A plush puppy's snout, in its own colour, carries the nose and the tongue. Positions are in mm from the middle of the collar: x forward, z up the neck, y to the left.

- It is sewn to the face's skin all round in the plane x 48. That opening is about 55 wide and 65 high.
- Nose: back 19 × 12 mm, on a 4 mm post at (62.5, 0, 66.5), tilted 22° upward. An 11 mm washer goes on from behind, and the post's end is spread over it. It must stand a 90 N pull.
- Tongue: 16 × 2.4 mm where it passes the cloth at (61, 0, 44). Its root, 20 mm wide, stays behind and is sewn.
- Fibre fills the space behind.
- The snout shouldn't reach past x 75.

100,000 a year, for children from three; no loose parts.

The snout is a shallow cup about 19 mm deep, formed from plush stretched over a last. Ending at the seam plane would leave no cloth to sew it by, so the piece has an edge of 6 mm more, measured from the backing, which is turned in flat against the seam. The face's skin needs the same 6 mm edge on its own side of x 48, which is asked of its designer. One piece keeps the seams between panels away from the nose and mouth, where the pulls are.

The upper part bulges to x 67 and the chin sits a little further back, with a crease for the mouth between them that runs out to both sides. The tongue leaves from the middle of that crease, through a slit of 16.1 × 2.5 mm. Its 20 mm root stays behind the cloth, where it is sewn.

The nose has a flat seat so that its back lies on the cloth. The post's hole is 5.5 mm and is punched along x, 22° off the post. That leaves the 11 mm washer 2.75 mm of cloth at the sides, but only 2.2 mm above the post. It is a narrow grip, and the 90 N pull has to be proved by test.

The tongue has the weakest grip on the piece. Its root reaches 1.95 mm past each end of the slit and not at all past the long sides, so the stitches carry the pull. A child can pull at the tongue as well as at the nose, so it has to pass the same 90 N test.

The model, in build123d:

```python
"""Muzzle."""

import bisect
import functools
import itertools
import math
from build123d import *

CLOTH = 1.5  # backing with its pile pressed flat
CRANIUM = ((3, 0, 62), (45, 57, 48), 2.4)
CHEEKS = ((7, 0, 40), (41, 61, 33), 2.4)
MUZZLE = ((42, 0, 55), (25, 25, 22), 2.1)
CHIN = ((37, 0, 35), (24, 27, 22), 2.2)
NECK_R = 31.5
HEAD_SEAM, MUZZLE_SEAM = 0, 48  # under the pile
SEAM_EDGE = 6  # turned in from the backing, to sew by
EYE_AT, EYE_YAW, EYE_PITCH, EYE_ROLL = (40.5, 26.5, 76.5), 24, 14, 25
NOSE_AT, NOSE_PITCH = (62.5, 0, 66.5), 22
MOUTH_AT, MOUTH_CORNER = (61, 0, 44), (56, 20, 42.5)
POST_HOLE = 5.5  # for the posts of eyes and nose
TONGUE_W = 16
TONGUE_T = 2.4


def polar(radius, angle):
    return radius * math.cos(math.radians(angle)), radius * math.sin(math.radians(angle))


def eye(side):
    """An eye's seat in the head, with z outward and y toward its lid. side is the sign of the head's y."""
    x, y, z = EYE_AT
    return Pos(x, side * y, z) * Rot(0, 0, side * EYE_YAW) * Rot(0, -EYE_PITCH, 0) * Location(Plane.YZ) * Rot(0, 0, side * EYE_ROLL)


NOSE = Pos(NOSE_AT) * Rot(0, -NOSE_PITCH, 0) * Location(Plane.YZ)
MOUTH = Pos(MOUTH_AT) * Location(Plane.YZ)


def lump(at, half, n):
    """n: 2 an ellipsoid, 3 full, 6 nearly a box."""

    def distance(p):
        q = [abs(v - c) / h + 1e-9 for v, c, h in zip(p, at, half)]
        r = sum(v**n for v in q) ** (1 / n)
        return (r - 1) / math.hypot(*((v / r) ** (n - 1) / h for v, h in zip(q, half)))

    return distance


def column(radius, middle, half, n):
    """A lump that is round about z."""
    side = lump((0, 0, middle), (radius, radius, half), n)
    return lambda p: side((math.hypot(p[0], p[1]), 0, p[2]))


def roll(a, b, radius_a, radius_b):
    way = [v - u for u, v in zip(a, b)]

    def distance(p):
        t = min(max(sum((v - u) * w for v, u, w in zip(p, a, way)) / sum(w * w for w in way), 0), 1)
        return math.dist(p, [u + t * w for u, w in zip(a, way)]) - radius_a - t * (radius_b - radius_a)

    return distance


def blend(width, *shapes):
    """The shapes joined, with the creases between them rounded over that width."""
    join = lambda a, b: min(a, b) - max(width - abs(a - b), 0) ** 3 / (6 * width**2)
    return lambda p: functools.reduce(join, (shape(p) for shape in shapes))


def dent(width, shape, *hollows):
    around = blend(width, lambda p: -shape(p), *hollows)
    return lambda p: -around(p)


def placed(where, shape):
    frame = Plane(where)
    (x, y, z), axes = tuple(frame.origin), [tuple(v) for v in (frame.x_dir, frame.y_dir, frame.z_dir)]
    return lambda p: shape([(p[0] - x) * a + (p[1] - y) * b + (p[2] - z) * c for a, b, c in axes])


def both_sides(shape):
    return lambda p: shape((p[0], abs(p[1]), p[2]))


def seat(half_x, half_y):
    """The flat that an eye or the nose pulls into the plush."""
    return lambda p: math.hypot(max(math.hypot(max(abs(p[0]) - half_x + half_y, 0), p[1]) - half_y, 0), min(p[2] - 5, 0)) - 5


def reach(shape, start, way, depth):
    """The point at that depth under the face, on the way out from start."""
    at = lambda s: [u + s * w for u, w in zip(start, way)]

    def height(s):
        p = at(s)
        here = shape(p)
        if not depth or here < -3 * depth - 2:
            return here + depth
        slope = math.hypot(*((shape([v + 0.01 * (i == k) for i, v in enumerate(p)]) - here) / 0.01 for k in range(3)))
        return here / max(slope, 0.7) + depth

    near, far, low, high = 0, 0, 0, height(0)
    while high < 0:
        near, low, far = far, high, far + min(max(-0.8 * high, 0.5), 8)
        high = height(far)
    for _ in range(5):
        low = max(low, near - far)
        s = near + (far - near) * low / (low - high) if low < 0 else near
        here = height(s)
        near, low, far, high = (s, here, far, high) if here < 0 else (near, low, s, here)
    return at(s)


def sections(shape, base, size, depth, spread=(0, 0), rise=(0, 0, 0), count=(48, 16)):
    """Rings of points from the plane base to the tip, evenly spaced along each meridian. Rays find them, which start from an oval
    of half sizes spread: level ones along rise, then a fan in the proportions of size. count: points in a ring, and rings."""
    around, rings = count
    level = math.hypot(*rise) / (math.hypot(*rise) + 1.6 * size[2])
    steps = [0.12, 0.45, *range(1, rings - 1), rings - 1.45, rings - 1.12]  # closer at the ends, where a loft would swing

    def point(turn, t):
        out, up = polar(1, 89 * max(t - level, 0) / (1 - level))
        c, s = polar(out, turn)
        start = base.from_local_coords(Vector(rise) * min(t / level if level else 0, 1) + Vector(spread[0] * c, spread[1] * s))
        way = (base.x_dir * size[0] * c + base.y_dir * size[1] * s + base.z_dir * size[2] * up).normalized()
        return reach(shape, tuple(start), tuple(way), depth)

    def meridian(turn):
        rough = [point(turn, k / (rings - 1)) for k in range(rings)]
        run = [0, *itertools.accumulate(map(math.dist, rough, rough[1:]))]
        spots = [(bisect.bisect(run, s := run[-1] * k / (rings - 1)) - 1, s) for k in steps]
        return [rough[0], *(point(turn, (i + (s - run[i]) / (run[i + 1] - run[i])) / (rings - 1)) for i, s in spots), rough[-1]]

    *rest, last = [[Vector(p) for p in ring] for ring in zip(*(meridian(360 * k / around) for k in range(around)))]
    middle = sum(last, Vector()) / around
    tip = Plane(middle, z_dir=(last[0] - middle).cross(last[around // 4] - middle))
    return [*rest, [p.project_to_plane(tip) for p in last]]


def hoop(ring):
    return Wire([Edge.make_spline(ring, periodic=True, parameters=list(range(len(ring) + 1)))])


def stuffed(form, depth=0.0):
    """The solid of a form, or of what lies that deep under its face."""
    return Solid.make_loft([hoop(ring) for ring in sections(depth=depth, **form)])


def plush(form):
    """The cloth over a form, open at its base."""
    faces, rims = [], []
    for solid in (stuffed(form), stuffed(form, CLOTH)):
        base = min(solid.faces(), key=lambda f: form["base"].to_local_coords(f.center()).Z)
        faces += [f for f in solid.faces() if not f.is_same(base)]
        rims.append(base.outer_wire())
    return Solid(Shell([*faces, Face(rims[0], rims[1:])])).fix()


def head():
    face = blend(12, lump(*CRANIUM), lump(*CHEEKS), blend(6, lump(*MUZZLE), lump(*CHIN)))
    x, y, z = MOUTH_CORNER
    mouth = blend(3, placed(MOUTH, seat(9, 1.6)), both_sides(roll(tuple(Vector(MOUTH_AT) + (3, 0, 0)), (x + 3, y, z), 3, 3)))
    return dent(3, blend(6, face, column(NECK_R, 12, 20, 6)), both_sides(placed(eye(1), seat(13.5, 13.5))), placed(NOSE, seat(8, 5)), mouth)


def face_form():
    base = Plane((HEAD_SEAM, 0, MOUTH_AT[2]), x_dir=(0, 1, 0), z_dir=(1, 0, 0))
    return dict(shape=head(), base=base, size=(50, 52, 62), spread=(8, 8), count=(96, 42))


def prism(face, low, high, plane=Plane.XY):
    return Solid.extrude(plane.offset(low) * face, plane.z_dir * (high - low))


def disc(d, at=(0, 0)):
    return Pos(at) * Face(Wire.make_circle(d / 2))


def oblong(length, width, at=(0, 0), radius=0):
    face = Pos(at) * Face.make_rect(length, width)
    return face.fillet_2d(radius, face.vertices()) if radius else face


def post_hole(where, d=POST_HOLE):
    """Punched along the head's x, through the cloth under that seat."""
    x, y, z = (where * Pos(0, 0, -CLOTH / 2)).position
    return prism(disc(d, (y, z)), HEAD_SEAM - 20, x + 10, Plane.YZ)


def mouth_slot(play=0.1):
    return prism(oblong(TONGUE_W + play, TONGUE_T + play, MOUTH_AT[1:]), HEAD_SEAM, MOUTH_AT[0] + 10, Plane.YZ)


@functools.cache
def face_cloth():
    return plush(face_form())


def turned_edge():
    """The cloth beyond the seam, turned in flat against it. Its outside is sunk into the cup's wall."""
    base = lambda x: Plane((x, 0, MOUTH_AT[2]), x_dir=(0, 1, 0), z_dir=(1, 0, 0))
    outline = lambda x, depth: sections(depth=depth, **{**face_form(), "base": base(x), "count": (96, 2)})[0]
    low, high, middle = MUZZLE_SEAM, MUZZLE_SEAM + CLOTH, Vector(MUZZLE_SEAM, 0, MOUTH_AT[2])
    backing, rim = outline(low, CLOTH), []
    for p, before, after in zip(backing, backing[-1:] + backing, backing[1:] + backing):
        out = (p - middle).normalized()
        end = p - out * (SEAM_EDGE / max(out.cross((after - before).normalized()).length, 0.7))  # as wide where the outline runs aslant
        rim.append(Vector(end.Y, end.Z))
    web = Solid.make_loft([hoop(outline(x, CLOTH / 2)) for x in (low, high)])
    return web - prism(Face(hoop(rim)), low - 1, high + 1, Plane.YZ)


def point(place, *at):
    return [round(v, 3) for v in (place * Pos(at or (0, 0, 0))).position]


with BuildPart() as skin:
    add(face_cloth())
    split(bisect_by=Plane.YZ.offset(MUZZLE_SEAM), keep=Keep.TOP)
    add([post_hole(NOSE), mouth_slot()], mode=Mode.SUBTRACT)
    add(turned_edge())

result = skin.part
```
